An air cylinder of 63 mm bore pulls a 20 mm rod with up to 1,261 N, over 700 mm at up to 250 mm/s, in a hand-guided lifting machine. Design its piston, for 120 machines a year. It carries a 53 x 63 x 7 mm lip seal and a 60 x 63 x 10 mm guide ring. The rod ends in an M12 stud 22 mm long. Each end cap has a recess, 44 mm across and 15 mm deep, through which the air leaves, and a 3 mm rubber ring round it. Between the caps' faces there are 742 mm. The piston must slow down before it meets the rubber. Fitters screw the rod's far end into its load by turning the piston from behind.

The 742 mm less the stroke and two rubber rings leaves 36 mm for the body. It holds both grooves, with a 6.9 mm land between them. The body is 62.4 mm across, so the guide ring touches the bore and the metal stays clear.

A sleeve, 43.6 mm across and 14 mm long, stands on either face. Over the last 11 mm of travel it enters the cap's recess. A plain sleeve wouldn't slow the piston: all round, its 0.2 mm gap adds up to 27.5 mm², as much as a 6 mm hole, and at 250 mm/s the air holds the piston back with less than 10 N. So each sleeve carries a 39 x 2.5 mm O-ring in a groove 40 mm across at its root and 3.4 mm wide, 2 mm from the sleeve's end, and a 1 mm bleed hole leads the trapped air past the ring.

The load's 50 kg move twice as fast as the piston and act on it like 200 kg, which is 6.3 J at 250 mm/s. In front, the ring seals over the last 6.5 mm. It squeezes 14 cm³ of air, which the load keeps at 0.35 MPa, to 3.4 cm³. Allowing for the bleed, that takes about 4 J; 2.3 J are left, and the piston meets the rubber at about 150 mm/s. Behind, the air starts at atmospheric pressure, and the same sleeve takes less than 1 J. With a full load the piston still meets the rubber there at about 230 mm/s, so at that end the need isn't met. The sleeve stops 4 mm short of the floor of the 15 mm recess, so one long enough to help would strike it. I propose to the lead engineer a rear recess 30 mm deep with a sleeve 29 mm long, which would take about 4 J, as in front. Unless both are agreed, the rear sleeve stays 14 mm long.

Air comes back through the same bleed, so the piston also leaves the front end gently. Behind, the thinned air holds it back with 160 N at most, while a full load pulls with 981 N; there the bleed hardly slows its start.

The front sleeve also makes room for the rod: a 20.05 mm socket, 8 mm deep, centres it ahead of an M12 thread 25 mm deep. Two 5 mm holes in the rear take a pin spanner.

I turn it from aluminium bar, with grooves and socket in one chucking so that seal and rod share an axis.

The model, in CadQuery:

```python
"""Piston. z = 0 is its front face. A cushion sleeve stands on either side."""

import math
import cadquery as cq

M12 = (12, 1.75)
FINE_EDGE = 0.5
SLIP = 0.05
BORE = 63
ROD_D = 20
PISTON_L = 36
CUSHION_D = 44
CUSHION_L = 14
CUSHION_SEAL_D, CUSHION_SEAL_W, CUSHION_SEAL_IN = 40, 3.4, 2  # groove of an O-ring 39 x 2.5, and its distance from the sleeve's end
BLEED_D, BLEED_L = 1, 9
ROD_SOCKET = 8
PISTON_SEAL_D, PISTON_SEAL_H, GUIDE_RING_D, GUIDE_RING_W = 53, 7, 60, 10
PISTON_SEAL_AT, GUIDE_RING_AT, ROD_STUDS = -13, -30, (22, 16)
Z = cq.Vector(0, 0, 1)


def groove(root, start, end):
    return cq.Workplane("XY", origin=(0, 0, start)).circle(BORE / 2).circle(root / 2).extrude(end - start)


def drilled(at, along, d, depth, angle=118):
    """A drill's cut, with its point."""
    at = cq.Vector(at)
    point = d / 2 / math.tan(math.radians(angle / 2))
    tip = cq.Solid.makeCone(d / 2, 0, point, at + along * depth, along)
    return cq.Workplane(obj=cq.Solid.makeCylinder(d / 2, depth, at, along)).union(tip)


def tapped(at, along, thread, depth):
    """A tapped hole at its major diameter, drilled three pitches deeper than its thread."""
    d, pitch = thread
    core = drilled(at, along, round((d - pitch) * 10) / 10, depth + math.ceil(3 * pitch))
    return core.union(cq.Solid.makeCylinder(d / 2, depth, cq.Vector(at), along))


def bleed(end, inward):
    """Leads the trapped air past a sleeve's O-ring: a fine hole from the sleeve's end meets a wide one from its side."""
    side = cq.Vector(0, CUSHION_D / 2, end) + inward * BLEED_L
    return [drilled((0, 17, end), inward, BLEED_D, BLEED_L), drilled(side, cq.Vector(0, -1, 0), 3, 6)]


d, sleeve, tail, socket = BORE - 0.6, CUSHION_D - 0.4, -PISTON_L - CUSHION_L, CUSHION_L - ROD_SOCKET
rear_seal, front_seal = tail + CUSHION_SEAL_IN, CUSHION_L - CUSHION_SEAL_IN  # the grooves' outer flanks

PISTON_HOLES = [tapped((0, 0, socket), -Z, M12, ROD_STUDS[0] + 3),
                *bleed(CUSHION_L, -Z), *bleed(tail, Z),
                *[drilled((x, 0, tail), Z, 5, 8) for x in (14, -14)]]  # a pin spanner turns the rod into its load

head = (
    cq.Workplane("XY", origin=(0, 0, -PISTON_L))
    .circle(d / 2)
    .extrude(PISTON_L)
    .faces("<Z or >Z")
    .edges()
    .chamfer(FINE_EDGE)
)

piston = (
    cq.Workplane("XY", origin=(0, 0, tail))
    .circle(sleeve / 2)
    .extrude(CUSHION_L - tail)
    .faces("<Z or >Z")
    .edges()
    .chamfer(1)
    .union(head)
    .cut(groove(CUSHION_SEAL_D, rear_seal, rear_seal + CUSHION_SEAL_W))
    .cut(groove(GUIDE_RING_D, GUIDE_RING_AT - 0.1, GUIDE_RING_AT + GUIDE_RING_W + 0.1))
    .cut(groove(PISTON_SEAL_D, PISTON_SEAL_AT, PISTON_SEAL_AT + PISTON_SEAL_H + 0.2))
    .cut(groove(CUSHION_SEAL_D, front_seal - CUSHION_SEAL_W, front_seal))
    .cut(cq.Workplane("XY", origin=(0, 0, socket)).circle((ROD_D + SLIP) / 2).extrude(ROD_SOCKET))
    .faces(">Z")
    .edges(cq.selectors.RadiusNthSelector(0))
    .chamfer(FINE_EDGE)
)

for hole in PISTON_HOLES:
    piston = piston.cut(hole)

result = piston
```
